An accelerometer must be carried at least 85 mm from the spin axis of a clinostat's table, to read raised gravity at up to 233 rpm. The arm stands on a clamp whose face is the datum, 14 mm from that axis. That face is 22 × 9.6 mm, in the middle of a clamp 44 mm long, with holes for two M3 screws 14 mm apart, countersunk from below, and a 6 mm hole between them, through which the sensor's lead and plug pass. Two more M3 screws, 34 mm apart in 3.4 mm holes, hold the clamp on the table.

At the far end sits a bonded head, 22 × 15 × 14 mm, with a pocket 18 × 11 mm and 2.5 mm corner radii. Its board, 17.4 × 10.4 mm with 2 mm corner radii, starts 4.9 mm inside the mouth. The sensor's axes must match the table's within 1°. The frame's inside is 112 mm from the axis. Expect damp air at 37 °C, and 60 arms a year.

With an arm 74 mm long, the board lies 14 + 74 + 4.9 = 92.9 mm from the axis. The head's top comes to 102 mm, which leaves over 9 mm to the frame.

The arm is a milled bar of aluminium 6061-T6, 22 × 15 mm like the head, so the two lie flush. Its long edges have 1.5 mm chamfers. At this size it weighs about 60 g and pulls with some 2 N at full speed, so strength decides nothing.

An oblong spigot, 17.85 × 10.85 × 4 mm, sets the head's angle. Its play of 0.15 mm over a straight side of 12.85 mm allows 0.7°, and it ends 0.9 mm below the board.

The sensor can turn further than that. The board's play of 0.6 mm in the pocket, over its straight side of 13.4 mm, allows 2.6°, and the clamp's 0.2 mm at each screw, 17 mm from its middle, another 0.7°. Together that is about 4°, against 1° allowed. So the board must be bonded while it is pressed against a strip, 0.3 mm thick and 12 mm long, in the middle of a long wall of the pocket, and the head while it and the arm lie with their 22 mm wide sides on a flat plate. Without the strip the board would not lie true, since the wall is straight for only 13 mm and the board's corners would ride on the pocket's: 0.2 mm off centre, they tilt it by 0.9°. The countersunk screws centre the arm on the clamp, so then only the clamp's 0.7° is left, within the limit.

A 6.8 mm bore runs right through, in line with the clamp's hole, so the plug drops through both. The base has two M3 threads, 9 mm deep, with 2.1 mm of metal between each and the bore.

The part in FreeCAD (millimetres):

```python
"""Sensor arm. It carries the accelerometer that reads the load at the rim in hypergravity; its bore is in line with the clamp's, and its JST SUR plug of 4 ways passes both."""

import math
import FreeCAD as App
import Part
from FreeCAD import Vector

ARM_W = 22
ARM_H = 15
ARM_L = 74
ARM_SCREW = 7
ARM_BORE = 6.8
ARM_CHAMFER = 1.5
HEAD_POCKET = (18, 11, 6.5)
HEAD_POCKET_R = 2.5
ARM_SPIGOT_L, ARM_SPIGOT_PLAY = 4, 0.15
PITCH = {2.5: 0.45, 3: 0.5, 4: 0.7, 5: 0.8}
POINT = math.tan(math.radians(31))  # height of a drill's point over its radius


def block(w, h, l, z):
    """A box centred on the z axis that stands on height z."""
    return Part.makeBox(w, h, l, Vector(-w / 2, -h / 2, z))


def upright(shape):
    """The straight edges parallel to z."""
    return [e for e in shape.Edges if e.BoundBox.ZLength > 1]


def tapped(d, depth):
    """A blind thread, drilled three pitches deeper."""
    core, floor = round(d - PITCH[d], 2), depth + 3 * PITCH[d]
    thread = Part.makeCylinder(d / 2, depth)
    drilled = Part.makeCylinder(core / 2, floor - depth, Vector(0, 0, depth))
    point = Part.makeCone(core / 2, 0, POINT * core / 2, Vector(0, 0, floor))
    return thread.multiFuse([drilled, point]).removeSplitter()


arm = block(ARM_W, ARM_H, ARM_L, 0)
arm = arm.makeChamfer(ARM_CHAMFER, upright(arm))

spigot = block(HEAD_POCKET[0] - ARM_SPIGOT_PLAY, HEAD_POCKET[1] - ARM_SPIGOT_PLAY, ARM_SPIGOT_L, ARM_L)
spigot = spigot.makeFillet(HEAD_POCKET_R, upright(spigot))
arm = arm.fuse(spigot).removeSplitter()

arm = arm.cut(Part.makeCylinder(ARM_BORE / 2, ARM_L + ARM_SPIGOT_L))
for x in (-ARM_SCREW, ARM_SCREW):
    arm = arm.cut(tapped(3, 9).translated(Vector(x, 0, 0)))

result = arm.removeSplitter()
Part.show(result)
```
